- The tilting part of a robot's wrist: carries the last drive and the tool. Datum: wrist centre; x forward, y along the tilt axis.
- Driven by a round plate on its face at y = -112: spigot seat 191, twelve M8 on a 208 circle.
- Far side, on the tilt axis: ball bearing 65 x 90 x 13 and a seal 90 across, between y = 82 and 104.
- Gear train outside y = 104, under a cover with seven M6: 16 mm idler pin at x = 62; bearing cartridge at x = 124, 60 across, its 88 mm flange seated at y = 70 with four M5 on a 78 circle.
- Front, x = 190: last drive, spigot 126 x 16, twelve M6 and an 8 mm locating pin on a 141 circle.
- Grease ports M10 x 1 above and below the bevel gears, at x = 128. Holes for a 5 mm gauge pin, which finds the axes' zero: in the driven face at x = -104, and on top at x = 181.
- Between its sides: a fixed body from y = -80 to 70, round the tilt axis 188 across as far as y = -45 and 148 from y = -39 on, with a neck 72 mm high running rearward. Tilt ±135°.
- 980 N m standing, 2,400 peak.
- 300 a year.

The housing has to reach round a fixed body and be held on both sides of it. That makes a fork: a ring on the driven side, a 32 mm cheek on the far side, and a bridge in front that joins them to a round nose for the last drive. Ductile iron, sand cast round two cores, gives this in one piece, and it is milled from three sides. The grease ports and one pin hole are drilled from above and below.

The bridge's rear flanks slope at 45°. At 135° of tilt such a flank lies parallel to the neck and 3.6 mm from it. A square corner would strike it.

The cheek's 90 mm bore goes right through, so bearing and seal share one cut. The cheek clears the fixed body by 2 mm. Further forward a round boss backs the cartridge's flange, and a hollow behind the nose leaves room for the bevel gears there. Idler pin, cartridge and bearing are bored from the same side, which holds the gears' centres true.

CAD program (build123d, mm):

```python
"""Tilt housing."""

import math
from functools import cache
from typing import NamedTuple
from build123d import *

LEAD_IN = 0.8  # chamfer at the mouth of every seat
DRAFT = 1.5  # degrees, on the walls that a pattern draws from the sand
LEAN = math.tan(math.radians(DRAFT))
H7 = 0.012
PITCH = {3: 0.5, 4: 0.7, 5: 0.8, 6: 1, 8: 1.25, 10: 1.5, 12: 1.75, 16: 2, 20: 2.5}
TAP_DRILL = {3: 2.5, 4: 3.3, 5: 4.2, 6: 5, 8: 6.8, 10: 8.5, 12: 10.2, 16: 14, 20: 17.5}
WRIST_PIN_D = 5
PORT_D = 10


class Holes(NamedTuple):
    """Like holes; each place lies on the face, with its z pointing out of the work."""
    places: list
    d: float
    depth: float
    thread: float = 0  # tapped length
    sink_d: float = 0
    sink: float = 0


class Seat(NamedTuple):
    """A machined round recess under a plane."""
    plane: Plane
    d: float
    depth: float
    lead: float = LEAD_IN


def up(z, x=0, y=0):
    return Plane((x, y, z), (1, 0, 0), (0, 0, 1))


def down(z, x=0, y=0):
    return Plane((x, y, z), (1, 0, 0), (0, 0, -1))


def near(y, x=0, z=0):
    return Plane((x, y, z), (1, 0, 0), (0, -1, 0))


def far(y, x=0, z=0):
    return Plane((x, y, z), (1, 0, 0), (0, 1, 0))


def front(x, y=0, z=0):
    return Plane((x, y, z), (0, 1, 0), (1, 0, 0))


def polar(radius, angle):
    return radius * math.cos(math.radians(angle)), radius * math.sin(math.radians(angle))


def evenly(count, first=0):
    return [first + 360 * k / count for k in range(count)]


def groups(count, each, step, first):
    return [middle + step * (k - (each - 1) / 2) for middle in evenly(count, first) for k in range(each)]


def mirrored(half):
    return [*half, *[(x, -y) for x, y in reversed(half)]]


def spots(plane, points):
    return [plane.location * Pos(*point) for point in points]


def circle_of(plane, radius, angles):
    return spots(plane, [polar(radius, angle) for angle in angles])


def tapped(places, size, thread, depth=None):
    return Holes(places, size, depth or thread + 3 * PITCH[size], thread)


def ports(places, depth):
    return Holes(places, PORT_D, depth, depth)


class Reducer(NamedTuple):
    """Cycloidal unit: z = 0 is the case's mounting face, and the output looks along +z."""
    flange_d: float
    flange: float
    body_d: float
    out: float  # the carrier's face
    spigot_d: float
    spigot: float
    carrier_d: float
    pilot_d: float
    bore: float
    case_screws: tuple  # size, radius, angles
    carrier_screws: tuple  # rows of size, radius, angles
    ratio: float
    dowel: int  # hardened pins that clock case and carrier to their links
    case_dowel: float  # its angle, on the circle of the screws
    carrier_dowels: tuple  # radius, angles


PITCH_GEAR = Reducer(188, 18, 158, 56, 158, 8, 140, 50, 36, (8, 86.5, evenly(12, 15)), ((8, 58, groups(3, 5, 15, 0)), (8, 42, groups(3, 2, 22, 0))), 67, 6, 0, (56, [60]))
TWIST_GEAR = Reducer(156, 16, 126, 32, 126, 16, 108, 40, 21, (6, 70.5, evenly(12, 15)), ((8, 32, groups(3, 4, 26.5, 30)),), 61, 8, 0, (46, [90, 210, 315]))
DOWEL_LENGTH = {6: 16, 8: 20, 10: 24, 12: 28, 16: 40}
DOWEL_ROOM = 2


def dowel_holes(places, d):
    return Holes(places, d, DOWEL_LENGTH[d] / 2 + DOWEL_ROOM)


def case_dowel(unit, plane=Plane.XY):
    """The hole in the link that carries the case; the plane is the unit's own."""
    return dowel_holes(circle_of(plane, unit.case_screws[1], [unit.case_dowel]), unit.dowel)


B6004 = (20, 42, 12)
B6913 = (65, 90, 13)
SPUR_MODULE = 2
BODY_FAR = 70
RING_Y, CHEEK_Y = (-112, -88), (72, 104)
SIDE_PLATE_R, SIDE_RING_D, SIDE_SCREWS = 113, 191, (8, 104, evenly(12, 15))
BRIDGE = [(78, 20), (100, 44), (116, 60), (160, 60)]  # half outline of the bridge between ring and cheek
WEB_SCOOP = (185, -165, 97)  # centre and radius of the hollow between ring and nose
NOSE_R, NOSE_X = 85, (145, 190)
WRIST_SPUR_TEETH = 31
IDLER_X = SPUR_MODULE * WRIST_SPUR_TEETH
COUNTER_X = 2 * IDLER_X
COVER_X = 176
COVER_R = 64
COVER_SCREWS = [(-54, 0), (-20, 50), (-20, -50), (62, 53), (62, -53), (148, 50), (148, -50)]
CARTRIDGE_D, CARTRIDGE_Y, CARTRIDGE_SHIM_T = 60, (39, CHEEK_Y[1] - B6004[2], CHEEK_Y[1]), 0.91
CARTRIDGE_FLANGE, CARTRIDGE_SCREWS = (88, BODY_FAR + CARTRIDGE_SHIM_T, 76), (5, 39, evenly(4, 45))
IDLER_PIN = (16, 18, 25)
TILT_FRONT, TILT_RING, TILT_CHEEK = front(NOSE_X[1]), near(RING_Y[0]), far(CHEEK_Y[1])
TILT_SEATS = {"front": [Seat(TILT_FRONT, TWIST_GEAR.spigot_d, TWIST_GEAR.spigot + 1)], "near": [Seat(TILT_RING, SIDE_RING_D, RING_Y[1] - RING_Y[0])],
              "far": [Seat(TILT_CHEEK, B6913[1] + H7, CHEEK_Y[1] - CHEEK_Y[0]), Seat(far(CHEEK_Y[1], COUNTER_X), CARTRIDGE_FLANGE[0] + 1, CHEEK_Y[1] - BODY_FAR), Seat(far(BODY_FAR, COUNTER_X), CARTRIDGE_D, 34)]}
TILT_HOLES = {"front": [tapped(circle_of(TILT_FRONT, *TWIST_GEAR.case_screws[1:]), 6, 16)], "near": [tapped(circle_of(TILT_RING, *SIDE_SCREWS[1:]), 8, 16, RING_Y[1] - RING_Y[0])],
              "far": [tapped(spots(TILT_CHEEK, COVER_SCREWS[:5]), 6, 14, CHEEK_Y[1] - CHEEK_Y[0]), tapped(spots(TILT_CHEEK, COVER_SCREWS[5:]), 6, 14),
                      tapped(circle_of(far(BODY_FAR, COUNTER_X), *CARTRIDGE_SCREWS[1:]), 5, 12)]}
TILT_PORT_HOLES = ports([side(way * BRIDGE[-1][1], COUNTER_X + 4).location for side, way in ((up, 1), (down, -1))], 28)
TILT_REAMED = [Holes([far(CHEEK_Y[1], IDLER_X).location], IDLER_PIN[0], IDLER_PIN[1] + 1), case_dowel(TWIST_GEAR, TILT_FRONT),
               Holes(circle_of(TILT_RING, SIDE_SCREWS[1], [180]), WRIST_PIN_D, RING_Y[1] - RING_Y[0]), Holes([up(NOSE_R, NOSE_X[1] - 9).location], WRIST_PIN_D, 7)]


def outline(points, plane=Plane.XY, radius=0):
    with BuildSketch(plane) as shape:
        with BuildLine():
            Polyline(*points, close=True)
        make_face()
        if radius:
            fillet(shape.vertices(), radius)
    return shape.sketch


def prism(points, plane, amount, radius=0, mode=Mode.ADD):
    extrude(outline(points, plane, radius), amount, dir=plane.z_dir, mode=mode)


def turned(profile, plane=Plane.XY, mode=Mode.ADD):
    """Revolves (radius, z) points about the plane's normal."""
    revolve(outline(profile, Plane(plane.origin, plane.x_dir, -plane.y_dir)), Axis(plane.origin, plane.z_dir), mode=mode)


def boss(plane, d, depth, mode=Mode.ADD):
    """A cylinder under the plane."""
    with Locations(plane):
        Cylinder(d / 2, depth, align=(Align.CENTER, Align.CENTER, Align.MAX), mode=mode)


def bore(*seats):
    for plane, d, depth, lead in seats:
        turned([(0, 0), *[(d / 2 + lead, 0)] * bool(lead), (d / 2, -lead), (d / 2, -depth), (0, -depth)], plane, Mode.SUBTRACT)


def drill(*patterns):
    for places, d, depth, thread, sink_d, sink in patterns:
        steps = [(sink_d, sink), (d, thread or depth), (TAP_DRILL[d] if thread and depth > thread else 0, depth)]
        with Locations(*places):
            for size, deep in steps:
                if size:
                    Cylinder(size / 2, deep, align=(Align.CENTER, Align.CENTER, Align.MAX), mode=Mode.SUBTRACT)


def flat(groups_by_side):
    return [item for items in groups_by_side.values() for item in items]


def cheek_outline(plane):
    with BuildSketch(plane) as shape:
        Rectangle(COVER_X + COVER_R, 2 * COVER_R, align=(Align.MIN, Align.CENTER))
        fillet(shape.vertices().group_by(Axis.X)[0], COVER_R - 4)
        fillet(shape.vertices().group_by(Axis.X)[-1], 28)
    return shape.sketch.moved(Location(-plane.x_dir * COVER_R))


@cache
def tilt_housing_casting():
    with BuildPart() as web:  # from the side ring to the nose
        prism(mirrored([(60, 90), (108, 64), (NOSE_X[0] + 10, BRIDGE[-1][1])]), near(RING_Y[1]), 20)
        prism(mirrored(BRIDGE), near(CHEEK_Y[0] + 4), CHEEK_Y[0] + 4 - RING_Y[1], 16)
        turned([(0, -100), *[(WEB_SCOOP[2] + abs(z) * LEAN, z) for z in (-100, 0, 100)], (0, 100)], up(0, *WEB_SCOOP[:2]), Mode.SUBTRACT)
    with BuildPart() as tilt:
        turned([(0, 0), (SIDE_PLATE_R, 0), (SIDE_PLATE_R, RING_Y[0] - RING_Y[1] + 3), (SIDE_PLATE_R - 3, RING_Y[0] - RING_Y[1]), (0, RING_Y[0] - RING_Y[1])], TILT_RING)
        add(web.part)
        turned([(0, 0), (NOSE_R - 2, 0), (NOSE_R, -2), (NOSE_R, NOSE_X[0] - NOSE_X[1] + 10), (NOSE_R - 10, NOSE_X[0] - NOSE_X[1]), (56, NOSE_X[0] - NOSE_X[1] - 8), (0, NOSE_X[0] - NOSE_X[1] - 8)], TILT_FRONT)
        extrude(cheek_outline(TILT_CHEEK), CHEEK_Y[0] - CHEEK_Y[1])
        boss(far(CHEEK_Y[0] + 2, COUNTER_X), CARTRIDGE_FLANGE[0] + 14, 18)  # under the cartridge's flange
        boss(near(RING_Y[1]), PITCH_GEAR.flange_d + 6, 48, Mode.SUBTRACT)
        # room for the bevel gears behind the nose
        boss(far(CARTRIDGE_Y[0] - 2, COUNTER_X), 68, 70, Mode.SUBTRACT)
        boss(TILT_FRONT, 72, NOSE_X[1] - COUNTER_X, Mode.SUBTRACT)
    return tilt.part


with BuildPart() as tilt:
    add(tilt_housing_casting())
    bore(*flat(TILT_SEATS))
    drill(*flat(TILT_HOLES), *TILT_REAMED, TILT_PORT_HOLES)

result = tilt.part
```
